A motion simulator's base has eight corners, and at each one an upright stands under a leg that leans 45° inward and pushes down its own axis with up to 1.1 kN. Taking the point where the two centrelines meet as datum, the leg is a slotted octagon profile, 75 mm across flats with a 44.2 mm octagonal bore; a 15 mm thick link plate runs down inside both and ends 84 mm below datum at the levelling foot, with a 9 mm cross-hole 46 mm below datum. At that same height a 30 mm square floor bar with an M8 thread in its end meets the inner face of four of the uprights, and on the two front ones a rail is hung from the outer face, 16 mm below datum; the rig stands indoors and needs 160 uprights a year.

The upright has to continue the leg, so it is sawn from the same 6063 octagon profile. The corner turns 45°, and a 22.5° mitre on each piece makes the two cut faces identical, so wall meets wall all round. On the centreline the post is 84 mm long, which brings its lower end flush with the link.

One M8 screw ties post and link together, and at four corners the floor bar too. Its 9 mm hole goes right through, 46 mm below the corner. On the outside a 15 mm seat is sunk 11.9 mm, to the floor of the slot, so the head bears on solid wall and not on the slot's thin lips. The slots stay open on all eight sides, and the front rail can hang in one without another hole.

The part in build123d (millimetres):

```python
"""Post."""

from functools import cache
from build123d import *

CLEAR = {3: 3.4, 4: 4.5, 5: 5.5, 6: 6.6, 8: 9}
BAR_CORNER = 2
SLOT = 8.2
LIP = 2.2
SLOT_ROOM = 16.5
LEG_FLATS, LEG_BORE, LEG_SLOT_DEPTH, LEG_SLOT_FLOOR = 75, 44.2, 11.9, 11
HEAD_SEAT = 15  # an M8 head is sunk to the floor of its slot
LEG_SLOPE = 45
POST_LENGTH = 84
KNEE_HEIGHT = 108
MITRE = LEG_SLOPE / 2
CROSS_HEIGHT = 62
LOW = (Align.CENTER, Align.CENTER, Align.MIN)


def facing(at, normal, x_dir=None):
    """A place whose z axis is the normal."""
    return Location(Plane(origin=at, z_dir=normal, x_dir=x_dir))


def hole(at, along, d, depth, **more):
    """A drilled hole, from its mouth inward."""
    return dict(at=tuple(Vector(at)), along=tuple(Vector(along)), d=d, depth=depth, **more)


def drill(holes):
    """Cuts holes, with their threads, countersinks and drill points, from the piece being built."""
    for h in holes:
        r = h.get("ream", h["d"]) / 2
        with Locations(facing(h["at"], h["along"])):
            Cylinder(r, h["depth"], align=LOW, mode=Mode.SUBTRACT)
            if "tap" in h:
                Cylinder(h["tap"] / 2, h["tap_depth"], align=LOW, mode=Mode.SUBTRACT)
            if "countersink" in h:
                Cone(h["countersink"] / 2, r / 2, h["countersink"] / 2 - r / 2, align=LOW, mode=Mode.SUBTRACT)
            if h.get("blind"):
                with Locations((0, 0, h["depth"])):
                    Cone(r, 0, 0.6 * r, align=LOW, mode=Mode.SUBTRACT)


def under(seats, depth):
    """The clearance holes under the seats of M8 heads."""
    return [dict(seat, d=CLEAR[8], depth=depth) for seat in seats]


def slot_cut(depth, floor):
    """A T-slot that opens toward +x, from x = 0 inward."""
    half = [(1, SLOT / 2), (-LIP, SLOT / 2), (-LIP, SLOT_ROOM / 2), ((SLOT_ROOM - floor) / 2 - depth, SLOT_ROOM / 2), (-depth, floor / 2)]
    with BuildSketch() as slot:
        Polygon(*half, *((x, -y) for x, y in reversed(half)), align=None)
    return slot.sketch


@cache
def leg_section():
    with BuildSketch() as section:
        RegularPolygon(LEG_FLATS / 2, 8, major_radius=False, rotation=22.5)
        fillet(section.vertices(), BAR_CORNER)
        RegularPolygon(LEG_BORE / 2, 8, major_radius=False, rotation=22.5, mode=Mode.SUBTRACT)
        with PolarLocations(LEG_FLATS / 2, 8):
            add(slot_cut(LEG_SLOT_DEPTH, LEG_SLOT_FLOOR), mode=Mode.SUBTRACT)
    return section.sketch


POST_SEATS = [hole((0, -LEG_FLATS / 2, CROSS_HEIGHT - KNEE_HEIGHT), (0, 1, 0), HEAD_SEAT, LEG_SLOT_DEPTH)]
POST_HOLES = under(POST_SEATS, LEG_FLATS + 1)

with BuildPart() as post:
    extrude(leg_section().moved(Pos(0, 0, -POST_LENGTH)), POST_LENGTH + LEG_FLATS / 2)
    split(bisect_by=Plane.XY.rotated((-MITRE, 0, 0)), keep=Keep.BOTTOM)
    drill(POST_SEATS + POST_HOLES)

result = post.part
```
